First large wheel in a servo's gear train, 30,000 a year. It turns together with a steel pinion. Datum: the lower end of that pinion's stub.
- Stub: 1.25 mm long, the pinion's own 12 teeth (module 0.3, profile shift +0.4) turned down to 3.7 mm over the tips. Above it the teeth widen to 4.4 mm.
- Driven by a brass pinion of 9 teeth, module 0.3, shift +0.4, 20 degrees, 8.55 mm away, with teeth from −0.35 to 1.45 mm.
- Ratio: 5.33 to 1.
- It has to drop into a round pocket 15.0 mm across.
- Torque 39 mN m at stall; 3,360 rpm unloaded; greased.

The ratio and the 9-tooth driver give 48 teeth, and the 8.55 mm centres give a shift of −0.4. The tips are 14.75 mm across, which leaves 0.125 mm all round in the pocket.

The driving force is only 39 / 7.2 = 5.4 N, so the wheel can be brass C260 strip. Disc and hole are blanked together, the hole is broached, and the teeth are hobbed on that hole so that they run true.

The wheel is 1.2 mm thick and sits against the wider teeth on the stub. Its hole repeats the stub's twelve teeth between 3.2 and 3.67 mm. The teeth carry the torque: 39 / 1.72 = 23 N over about 3.4 mm² of flank is 7 MPa. The 0.03 mm press over the tips only has to keep the wheel in place.

The model, in CadQuery:

```python
"""First wheel. Its lower face is at z = 0, which is 0.05 above the lower end of the pinion's stub."""

import math
import cadquery as cq

PRESSURE_ANGLE, BACKLASH, SHIFT = 20, 0.02, 0.4  # each gear's share: a mesh bears centres 0.055 too close
# module, teeth, shift, tip
PINION_1 = (0.3, 12, SHIFT, 4.4)
WHEEL_1 = (0.3, 48, -SHIFT, 14.75)
STUB_D, STUB_MINOR, STUB_PRESS = 3.7, 3.2, 0.03  # wheel 1 is pressed on its pinion's turned-down teeth, which carry the torque
WHEEL_1_W = 1.2


def polar(r, degrees):
    return r * math.cos(math.radians(degrees)), r * math.sin(math.radians(degrees))


def tooth_gaps(gear, width):
    """The gaps between involute teeth, with rounded roots; a tooth lies on +x."""
    m, teeth, shift, tip = gear
    angle = math.radians(PRESSURE_ANGLE)
    pitch = m * teeth / 2
    base, root, out = pitch * math.cos(angle), pitch - m * (1.25 - shift), tip / 2 + 0.02
    start = max(base, root + m / 4)

    def involute(r):
        return math.sqrt((r / base) ** 2 - 1) - math.acos(base / r)

    def half_gap(r):
        tooth = (m * (math.pi / 2 + 2 * shift * math.tan(angle)) - BACKLASH) / (2 * pitch) + involute(pitch) - involute(r)
        return 180 / teeth - math.degrees(tooth)

    radii = [start + (out - start) * part for part in (0, 0.2, 0.55, 1)]
    foot = half_gap(start) * 0.6
    upper = [polar(r, half_gap(r)) for r in radii]
    lower = [polar(r, -half_gap(r)) for r in reversed(radii)]
    gap = (
        cq.Workplane("XY")
        .moveTo(*upper[0])
        .spline(upper[1:], includeCurrent=True)
        .lineTo(out + m, 0)
        .lineTo(*lower[0])
        .spline(lower[1:], includeCurrent=True)
        .spline([polar(root + m / 20, -foot), (root, 0), polar(root + m / 20, foot), upper[0]], includeCurrent=True)
        .close()
        .extrude(width)
        .val()
    )
    return (
        cq.Workplane("XY")
        .polarArray(0, 180 / teeth, 360, teeth)
        .eachpoint(lambda loc: gap.moved(loc), useLocalCoordinates=True)
    )


def stub_hole(width):
    """The broached hole by which wheel 1 sits on its pinion."""
    return (
        cq.Workplane("XY")
        .circle((STUB_D - STUB_PRESS) / 2)
        .extrude(width)
        .cut(tooth_gaps(PINION_1, width))
        .union(cq.Workplane("XY").circle(STUB_MINOR / 2).extrude(width))
    )


wheel = (
    cq.Workplane("XY")
    .circle(WHEEL_1[3] / 2)
    .extrude(WHEEL_1_W)
    .cut(tooth_gaps(WHEEL_1, WHEEL_1_W))
    .cut(stub_hole(WHEEL_1_W))
)

result = wheel
```
